This is the last gear of a toy car's drive, and it turns the wheel's axle. The axle is 2 mm steel, knurled under the gear, with a 3.6 mm collar whose inner face is at z = 7.8 mm from the car's middle. The housing's bearing boss, 4.2 mm across, ends at z = 4.8 mm. An acetal pinion with 10 teeth of module 0.4, shifted out by 0.4 module, drives the gear from 8 mm away and spans z = 5.3 to 9.05 mm; a larger wheel on the same shaft passes over from z = 9.05 mm. The gear must slow the motion three times, carry 8.9 mN m at stall, and limit how far the axle floats inward. The yearly number is 400,000.

Three times 10 teeth gives 30, which at module 0.4 also fits the 8 mm centre distance. The teeth are shifted in by 0.4 module to suit the pinion. PA6 is chosen to run against acetal, and the gear is injection moulded.

The toothed ring is 2.4 mm wide, from z = 5.4 to 7.8, all of it within the pinion's length and clear of the wheel above. At stall the teeth carry 8.9 / 6 = 1.5 N. If one tooth takes it all at its tip, 0.92 mm above a root 0.57 mm thick, the root sees 6 × 1.5 × 0.92 / (2.4 × 0.57²), about 11 MPa, well under the 40 MPa or so at which moist PA6 yields.

The bore is 1.96 mm, pressed on the knurl until the gear meets the collar, so the collar sets its place and not the press. A hub 4.4 mm across stands 0.4 mm proud on the inner side. It ends at z = 5.0, which leaves 0.2 mm of float to the bearing boss.

The part in build123d (millimetres):

```python
"""Output gear."""

import math
from build123d import *

least_draft = 0.6
thin = 1.1                      # walls of inner pieces
pin_press = 0.02
module, shift, backlash = 0.4, 0.4, 0.05
output_teeth = 30
can_l = 15
case_y = can_l / 2 + thin
axle_d = 2
axle_collar_h = 0.6
end_play = 0.2
inner_plane = 5


def polar(r, angle):
    return Vector(r * math.cos(math.radians(angle)), r * math.sin(math.radians(angle)))


def tip_r(teeth):
    """Pinions are shifted outward and wheels inward; the teeth are long, so that they stay in mesh with all play taken up."""
    return module * (teeth / 2 + (0.9 + shift if teeth < 17 else 1.1 - shift))


axle_collar = case_y - end_play - axle_collar_h
BASE = (Align.CENTER, Align.CENTER, Align.MIN)
CUT = Mode.SUBTRACT


def rod(root, tip, d, taper=0, mode=Mode.ADD):
    """A boss, pin or hole from root to tip; it is d across at the tip and widens toward the root."""
    way = Vector(tip) - Vector(root)
    with Locations(Plane(origin=root, z_dir=way)):
        if taper:
            Cone(d / 2 + way.length * math.tan(math.radians(taper)), d / 2, way.length, align=BASE, mode=mode)
        else:
            Cylinder(d / 2, way.length, align=BASE, mode=mode)


def post(x, y, root, tip, d, taper=least_draft, mode=Mode.ADD):
    rod((x, y, root), (x, y, tip), d, taper, mode)


def bore(x, y, mouth, end, d, lead=0.25, taper=0):
    """A hole along z with a lead-in at its mouth."""
    post(x, y, mouth, end, d, taper, CUT)
    post(x, y, mouth, mouth + math.copysign(lead, end - mouth), d, 45, CUT)


def teeth(count, z0, z1):
    """A ring of involute teeth, one of them on the x axis."""
    pitch_r, moved = module * count / 2, shift if count < 17 else -shift
    base, root, tip = pitch_r * math.cos(math.radians(20)), pitch_r - module * ((1.45 if count < 17 else 1.2) - moved), tip_r(count)
    involute = lambda r: math.tan(a := math.acos(min(base / r, 1))) - a
    thickness = module * (math.pi / 2 + 2 * moved * math.tan(math.radians(20))) - backlash
    half = lambda r: math.degrees(thickness / 2 / pitch_r + involute(pitch_r) - involute(r))
    flank_radii = [base, (base + tip) / 2, tip]
    with BuildSketch(Plane.XY.offset(z0)) as ring:
        with BuildLine():
            for k in range(count):
                a, b = 360 * k / count, 360 * (k + 1) / count
                ThreePointArc(*[polar(r, a - half(r)) for r in flank_radii])
                Line(polar(tip, a - half(tip)), polar(tip, a + half(tip)))
                ThreePointArc(*[polar(r, a + half(r)) for r in reversed(flank_radii)])
                Polyline(polar(base, a + half(base)), polar(root, a + half(base)), polar(root, b - half(base)), polar(base, b - half(base)))
        make_face()
    extrude(ring.sketch, z1 - z0, dir=(0, 0, 1))


with BuildPart() as gear:
    teeth(output_teeth, inner_plane + 0.4, axle_collar)
    post(0, 0, inner_plane, axle_collar, 4.4, 0)
    bore(0, 0, axle_collar, inner_plane, axle_d - 2 * pin_press)

result = gear.part
```
